The motor end of a linear axis is closed by this part, which also anchors two servo leads and the rear of a plastic hood; 1,200 are needed a year. Taking the channel's end face as x 0 (inward negative), the bed as z 0 and the centre plane as y 0, M3 threads lie at y ±28.75, z 12 and 34.5 in a face 65 wide and 40 high, and the hood, 48 mm wide inside, rests at z 75 on two M3 screws from above at x −13, y ±15. The 5 mm leads leave at y ±12.5, z 59.5, each in a strain relief bushing for a 2 mm panel with a 10 mm hole flattened to 9, and they come with plugs on both ends that are too big for that hole.

Both jobs above the channel can be done by one bent sheet. The bushings ask for a 2 mm panel, so the plate is 2 mm 5052-H32, cut by laser and bent once, with a 2 mm inner radius.

Up to z 40 it covers the channel's full width. Above, a 46 mm tongue fits inside the hood and ends in a shelf 22 mm deep, whose top lies at z 75. Two 4.2 mm holes in the shelf take M3 clinch nuts, since 2 mm of aluminium is too thin for a good M3 thread.

The leads cannot be threaded through with their plugs on. Each hole therefore opens to the side through a 5.4 mm slit: the lead is laid in, and the bushing closes round it and snaps into the hole. No plug has to be cut off when a motor is changed. The lower edge stays 0.5 mm above the bed.

The model, in CadQuery:

```python
"""Rear plate. Closes the base, holds the servo's leads, and with its shelf the hood."""

import math
import cadquery as cq

CLEAR = {2.5: 2.7, 3: 3.4, 4: 4.5}
DIE_R = 0.5  # corners of the lead slits
AXIS_Z = 36  # ball screw above the floor
BASE_X, BASE_L, BASE_W, BASE_H = -30, 637, 65, 40  # the channel's start, length, width and height
PLATE_SCREWS = [(y, z) for y in (-28.75, 28.75) for z in (12, 34.5)]  # in both ends
MOTOR_W = 40
OUTLET_H = 7
OUTLET_Y = 12.5
OUTLET_Z = AXIS_Z + MOTOR_W / 2 + OUTLET_H / 2
HOOD_X = 509
HOOD_WALL = 2
HOOD_TOP = 77
REAR_SCREW_X = 85
REAR_SCREW_Y = 15
PLATE_R = 2
PLATE_LIFT = 0.5
REAR_X, REAR_T, BEND_R = BASE_X + BASE_L, 2, 2
REAR_W, SHELF_L = 46, 22  # the part inside the hood, and its bent shelf
SHELF_Z = HOOD_TOP - HOOD_WALL
CLINCH_HOLE = 4.2
BUSH_HOLE = 10
BUSH_FLATS = 9
LEAD_SLIT = 5.4  # a lead is laid into its hole from the side


def both_sides(half):
    """A closed outline from its half at +y."""
    return [*half, *[(-y, z) for y, z in reversed(half)]]


def plate_outline(width, height):
    """The base's end, and above it a tongue of that width."""
    half = [(BASE_W / 2, PLATE_LIFT), (BASE_W / 2, BASE_H), (width / 2, BASE_H), (width / 2, height)]
    return (
        cq.Workplane("YZ")
        .polyline(both_sides(half))
        .close()
        .extrude(REAR_T)
        .edges("|X and (not >Z)")
        .fillet(PLATE_R)
        .copyWorkplane(cq.Workplane("YZ"))
        .pushPoints(PLATE_SCREWS)
        .circle(CLEAR[3] / 2)
        .cutBlind(REAR_T)
    )


def lead_holes():
    """For each bushing a hole with two flats, and the slit that lets the lead in."""
    flats = cq.Workplane("YZ").center(0, OUTLET_Z).rect(2 * REAR_W, BUSH_FLATS).extrude(REAR_T)
    slits = (
        cq.Workplane("YZ")
        .pushPoints([(side * REAR_W / 2, OUTLET_Z) for side in (-1, 1)])
        .rect(REAR_W - 2 * OUTLET_Y, LEAD_SLIT)
        .extrude(REAR_T)
    )
    return (
        cq.Workplane("YZ")
        .pushPoints([(side * OUTLET_Y, OUTLET_Z) for side in (-1, 1)])
        .circle(BUSH_HOLE / 2)
        .extrude(REAR_T)
        .intersect(flats)
        .union(slits)
    )


knee = SHELF_Z - REAR_T - BEND_R
plate = (
    plate_outline(REAR_W, knee)
    .cut(lead_holes())
    .edges("|X")
    .filter(lambda e: math.isclose(abs(e.Center().z - OUTLET_Z), LEAD_SLIT / 2, abs_tol=1e-4))
    .fillet(DIE_R)
)

outer_r = BEND_R + REAR_T
diagonal = math.sqrt(0.5)
shelf = (
    cq.Workplane("XZ")
    .moveTo(REAR_T, knee)
    .threePointArc((-BEND_R + outer_r * diagonal, knee + outer_r * diagonal), (-BEND_R, SHELF_Z))
    .lineTo(-SHELF_L, SHELF_Z)
    .lineTo(-SHELF_L, SHELF_Z - REAR_T)
    .lineTo(-BEND_R, SHELF_Z - REAR_T)
    .threePointArc((-BEND_R + BEND_R * diagonal, knee + BEND_R * diagonal), (0, knee))
    .close()
    .extrude(REAR_W / 2, both=True)
)

result = (
    plate.union(shelf)
    .copyWorkplane(cq.Workplane("XY", origin=(0, 0, SHELF_Z)))
    .pushPoints([(HOOD_X + REAR_SCREW_X - REAR_X, y) for y in (-REAR_SCREW_Y, REAR_SCREW_Y)])
    .circle(CLINCH_HOLE / 2)
    .cutBlind(-REAR_T)
)
```
